The suction cups of a sheet gripper hang on vertical stems beside an aluminium profile. Each stem slides in a bronze bush, and we need the part that carries the bush on the profile.

The profile's side has a level 8 mm T-slot that takes M8 nuts. Operators must be able to slide the part along it when the sheet size changes. The stem's axis is 45 mm out from the profile's face. The bush is pressed in from below; its shank is 16 mm in diameter and 30 long, with a 22 mm flange underneath. A stem may pull down with 200 N, and in a hard stop it gets 50 N sideways, 185 mm below the slot.

The whole gripper is hoisted at every cycle, so weight counts. One machine uses 11, one of them for a sensor tube with the same 16 mm shank. That's 330 a year.

Low weight points to aluminium. A 60 x 60 x 30 mm block of 6061-T6 weighs about 0.25 kg. In steel it would be 0.74 kg, or 5 kg more over eleven blocks.

The height is the bush's 30 mm, so the shank is supported over its full length. The 16 mm H7 hole stands 45 mm from the back face, with a 0.5 mm chamfer below to start the press fit.

Two M8 screws run right through the block into the slot, 38 mm apart, one on each side of the bush. That leaves 6.5 mm of metal between each 9 mm hole and the bush, and the same outside. Loosening them lets the block slide.

At worst the load tips it with 200 x 45 + 50 x 185 = 18 N m. Over the 15 mm from screws to lower edge that is 0.6 kN per screw, little for M8. Sawn flat bar needs only drilling and reaming.

CAD program (build123d, mm):

```python
"""Holder. Its back, at x = 0, lies on the profile."""

from build123d import *

UP = (0, 0, 1)
RIGHT = (1, 0, 0)
CLEAR = {4: 4.5, 5: 5.5, 6: 6.6, 8: 9, 10: 11, 12: 13.5, 16: 18}
HOLDER_OUT, HOLDER_W, HOLDER_H, HOLDER_SCREWS, STEM_OUT = 60, 60, 30, 38, 45
BUSH_D = 16


def slab(xs, ys, zs, r=0, mode=Mode.ADD):
    """Extrudes a rectangle, with corners of radius r."""
    with BuildSketch(Plane.XY.offset(zs[0])) as outline:
        with Locations((sum(xs) / 2, sum(ys) / 2)):
            Rectangle(abs(xs[1] - xs[0]), abs(ys[1] - ys[0]))
        if r:
            fillet(outline.vertices(), r)
    extrude(outline.sketch, zs[1] - zs[0], mode=mode)


def span(width, middle=0):
    return middle - width / 2, middle + width / 2


def bosses(d, points, way, length, mode=Mode.ADD):
    with BuildSketch(*[Plane(point, z_dir=way) for point in points]) as circles:
        Circle(d / 2)
    extrude(circles.sketch, length, dir=way, mode=mode)


def holes(d, points, way, depth):
    bosses(d, points, way, depth, Mode.SUBTRACT)


with BuildPart() as holder:
    slab((0, HOLDER_OUT), span(HOLDER_W), span(HOLDER_H))
    holes(BUSH_D, [(STEM_OUT, 0, -HOLDER_H / 2)], UP, HOLDER_H)  # H7
    chamfer(holder.edges().filter_by(GeomType.CIRCLE).sort_by(Axis.Z)[0], 0.5)
    holes(CLEAR[8], [(0, y, 0) for y in span(HOLDER_SCREWS)], RIGHT, HOLDER_OUT)

result = holder.part
```
